- Grips a wafer box or cassette adapter on a load port's stage. An air cylinder's rod lifts the part 12 mm, turns it 90° and pulls it down onto a ledge in the carrier.
- Datum: the rod's axis and its end face, with the rod down.
- The rod is 12 mm thick. Its end has a socket, 7 mm wide and 11 mm deep, with a 2 mm cross hole 3.5 mm below the end face.
- The ledge's edge runs 10 mm from the axis, and its top is 10 mm above the datum. The carrier comes down past the parked part.
- Parked, the part lies parallel to that edge between two fixed cheeks. Their inner faces are 15 mm from the axis, and their tops 4 mm above the datum. The rod's cross hole then runs square to the ledge's edge.
- Pull: 100 N, all on one end. Turning torque: 0.5 N m.
- 80,000 grips a year in a clean room; no coating may flake. 300 pieces a year.

One piece has to slip past the ledge when parked and hook over it when turned, so it is long one way and narrow the other.

- **Width, 9.5 mm:** parked, its flank is 5.25 mm from the ledge's edge, and the carrier passes.
- **Length, 28 mm:** turned, it reaches 14 mm from the axis and laps the ledge by 4 mm. Parked, it has 1 mm to each cheek.
- **Stem, 6.97 × 10 mm:** it ends 1 mm above the socket's floor, so the head sits firmly on the rod's end. A 2 mm cross pin carries the pull and holds the angle; a thread could work loose as the rod turns to and fro.
- **Strength:** the pull acts 12 mm off the axis. At the cross hole the stem sees 100 × 12 / 32 + 100 / 24 = 42 MPa, far below the steel's yield.

Stainless 304 stays bare, with no coating to wear off on the ledge. The profile is milled with the part on its side, then the stem is milled round. The head is 6 mm high and slopes to 3 mm at its ends.

The part in OpenSCAD (millimetres):

```openscad
// Clamp pawl, as parked. The rod's end face is at z = 2, and the ledge's edge runs along x.

$fn = 96;

PAWL_L = 28;
PAWL_W = 9.5;
PAWL_Z = [2, 8];
PAWL_STEM = 7;
PAWL_STEM_L = 10;
PAWL_PIN_Z = -1.5;
CROSS_PIN_D = 2;

eps = 0.01;

// The corners of an outline's right half, followed by those of its left half.
function mirrored(corners) = concat(
    corners,
    [for (i = [len(corners) - 1 : -1 : 0]) [-corners[i][0], corners[i][1]]]
);

module head() {
    rotate([90, 0, 0])
        linear_extrude(height = PAWL_W, center = true)
            polygon(mirrored([
                [PAWL_L / 2, PAWL_Z[0]],
                [PAWL_L / 2, (PAWL_Z[0] + PAWL_Z[1]) / 2],
                [PAWL_W / 2, PAWL_Z[1]]
            ]));
}

module stem() {
    translate([0, 0, PAWL_Z[0] - PAWL_STEM_L])
        cylinder(d = PAWL_STEM - 0.03, h = PAWL_STEM_L + eps);
}

difference() {
    union() {
        head();
        stem();
    }
    translate([0, 0, PAWL_PIN_Z])
        rotate([90, 0, 0])
            cylinder(d = CROSS_PIN_D, h = 2 * PAWL_STEM, center = true);
}
```
